This upright stands in the rear wall of a kit greenhouse, halfway between the middle and the right-hand corner as seen from inside, and carries panes on both sides. 3,000 are needed a year.

Measured from the sill's top, on the stud's centre line and the wall's inner plane:
- The roof member's underside is 2073 mm up and falls 18° toward the corner. The stud must meet it without a gap.
- M6 hexagon bolts, 10 mm across flats, join it on the inner face at 14 mm (sill), 78 mm (diagonal), 1158 mm (cross tie) and 2049 mm (plate to the roof member). The builder needs to shift them a little.
- 6 mm panes stand on both sides, with edges 7.5 mm from the centre line and inner faces 20.2 mm outside the inner plane. Each edge needs 1 mm to grow.
- Wind loads the stud with 0.30 N/mm over its whole height.
- Outdoors, -15 to 45 °C.

Wind over a 2.07 m span governs. It bends the stud with 0.30 x 2073² / 8 = 160 Nm. A 6063-T6 extrusion 40 mm wide and 28 mm deep, with walls of 1.3 mm, has a section modulus of about 1790 mm³, so the stress is about 90 MPa against a yield of 170. It bows about 40 mm, which I accept in a gust.

The bolts run in a slot 10.4 mm wide, behind lips 2 mm thick with a 6.6 mm opening. The builder can shift them, and no hole weakens the section.

A groove on each side, 6.5 mm wide, starts 6.5 mm from the centre line. That gives each pane its 1 mm of room and covers 12.5 mm of its edge.

The foot is sawn square. The top is sawn at 18°, so that it lies flat against the roof member; this cut is what gives the stud its hand.

The model, in CadQuery:

```python
"""Right rear stud. z = 0 is halfway up its centre line, 1036.6 mm above the sill's top; x runs toward the corner, y outward from the inner face."""

from math import cos, radians, sin, tan
import cadquery as cq

BASE_H = 110
EAVE = 1549
STEEP, SHALLOW = 54, 18  # pitches of the two roof slopes, which are equally long
FOLD = STEEP - SHALLOW  # eave, knee and ridge all turn by this angle
BAY = 595
BAR_W, BAR_D, WALL, LIP = 40, 28, 1.3, 2
SLOT = 10.4
SLOT_DEEP = 6.5
HOLE = 6.6
GROOVE = 6.5
SLOT_IN = 15


def polar(r, angle):
    return r * cos(radians(angle)), r * sin(radians(angle))


HALF = BAR_W / 2
POST_X = 2 * BAY
HALF_W = POST_X + SLOT_IN
SLOPE = HALF_W / (cos(radians(STEEP)) + cos(radians(SHALLOW)))
EAVE_Z = EAVE - BAR_D * tan(radians(FOLD / 2))
KNEE_Z = EAVE_Z + polar(SLOPE, STEEP)[1]
PEAK_Z = KNEE_Z + polar(SLOPE, SHALLOW)[1]
SILL_Z = BASE_H + LIP
GLASS_Y = BAR_D - WALL - GROOVE  # inner face of the glazing
SEAT = SLOT / 2 + WALL  # bottom of a glazing groove from the centre line
SLOT_FLOOR = LIP + SLOT_DEEP


def roof_z(x, inset):
    """Height of the upper slope at x, measured inset inside the frame."""
    return PEAK_Z - inset / cos(radians(SHALLOW)) - abs(x) * tan(radians(SHALLOW))


REAR_TOP = roof_z(BAY, SLOT_IN + HALF)


def bar(bottom, height):
    """Glazing bar: bolt slot inside, a panel groove to each side."""
    side = [
        (HALF, BAR_D),
        (HALF, BAR_D - WALL),
        (SEAT, BAR_D - WALL),
        (SEAT, GLASS_Y),
        (HALF, GLASS_Y),
        (HALF, GLASS_Y - WALL),
        (SEAT, GLASS_Y - WALL),
        (SEAT, LIP),
        (HALF, LIP),
        (HALF, 0),
        (HOLE / 2, 0),
        (HOLE / 2, LIP),
        (SLOT / 2, LIP),
        (SLOT / 2, SLOT_FLOOR),
    ]
    return (
        cq.Workplane("XY", origin=(0, 0, bottom))
        .polyline(side + [(-x, y) for x, y in reversed(side)])
        .close()
        .moveTo(0, (SLOT_FLOOR + BAR_D) / 2)
        .rect(SLOT, BAR_D - SLOT_FLOOR - 2 * WALL)
        .extrude(height)
    )


length = REAR_TOP - SILL_Z
top = length / 2
rise = BAR_W * tan(radians(SHALLOW))

# everything above the mitred top end
offcut = (
    cq.Workplane("XZ")
    .polyline([
        (-BAR_W, top + rise),
        (BAR_W, top - rise),
        (BAR_W, top + 2 * BAR_W),
        (-BAR_W, top + 2 * BAR_W),
    ])
    .close()
    .extrude(BAR_W, both=True)
)

result = bar(-length / 2, length + BAR_W).cut(offcut)
```
